A tilting camera hangs between two cheeks printed in nylon. Each cheek needs a firm, accurate home for a ball bearing, which the printed surface can't give.

Datum: tilt axis, depth from the cheek's inner face, mm.
- Bearing: 17 × 26 × 5; its inner ring is 19.9 across and turns with the camera.
- Cheek: hole 29.2 across and 6.2 deep, with a recess 32.5 across and 1.5 deep at the inner face.
- The camera's flank passes 1.5 from that face, so nothing may stand proud.
- The bearing must not be able to move towards the camera.
- Load: up to 33 N in any direction when the robot drops off a step.
- Rain, −10 to 45 °C.
- Quantity: 40 a year.

A thin metal ring between nylon and bearing solves the accuracy problem, and a lathe makes it quickly from 6061-T6 bar. The seat is bored to 25.99 mm for a light press fit on the 26 mm outer ring.

The body is 29 mm across, leaving 0.1 mm all round in the printed hole for adhesive. That gap absorbs the print's error. The wall round the bearing is 1.5 mm, which is ample for 33 N.

At the camera end, a lip 1.2 mm thick stops the bearing. Its bore is 23.6 mm, so it touches only the outer ring and clears the turning inner ring by about 1.8 mm. Lip and bearing together make the cup 6.2 mm long, the depth of the hole.

A flange 32 across and 1.5 thick drops into the recess. It sets the depth and finishes flush, clear of the camera.

CAD program (build123d, mm):

```python
"""Tilt bearing cup."""

from build123d import *

BEARINGS = {6001: (12, 28, 8, 17.1), 6004: (20, 42, 12, 27), 6803: (17, 26, 5, 19.9), 6804: (20, 32, 7, 23.8),
            6902: (15, 28, 7, 19.2)}  # bore, outside, width, inner ring
PRESS_FIT = 0.01  # M7: comes off the seat of an outer ring
CUP_D, CUP_LIP, CUP_FLANGE = 29, 1.2, (32, 1.5)  # carries a tilt bearing in the printed cheek
CUP_L = CUP_LIP + BEARINGS[6803][2]


def outline(points, plane=Plane.XY, radius=0):
    """A closed outline through the points, with rounded corners if a radius is given."""
    with BuildSketch(plane) as sketch:
        with BuildLine():
            Polyline(*points, close=True)
        make_face()
        if radius:
            fillet(sketch.vertices(), radius)
    return sketch.sketch


def half_section(points):
    """The (radius, height) outline of a round piece."""
    return outline(points, Plane.XZ)


def cup_section():
    seat, r, rim, step, c = (BEARINGS[6803][1] - PRESS_FIT) / 2, CUP_D / 2, CUP_FLANGE[0] / 2, CUP_FLANGE[1], 0.3
    return [(seat - 1.2, 0), (rim, 0), (rim, step), (r, step), (r, CUP_L - c), (r - c, CUP_L), (seat + c, CUP_L), (seat, CUP_L - c), (seat, CUP_LIP), (seat - 1.2, CUP_LIP)]


points = cup_section()

with BuildPart() as part:
    revolve(half_section(points), Axis.Z)

result = part.part
```
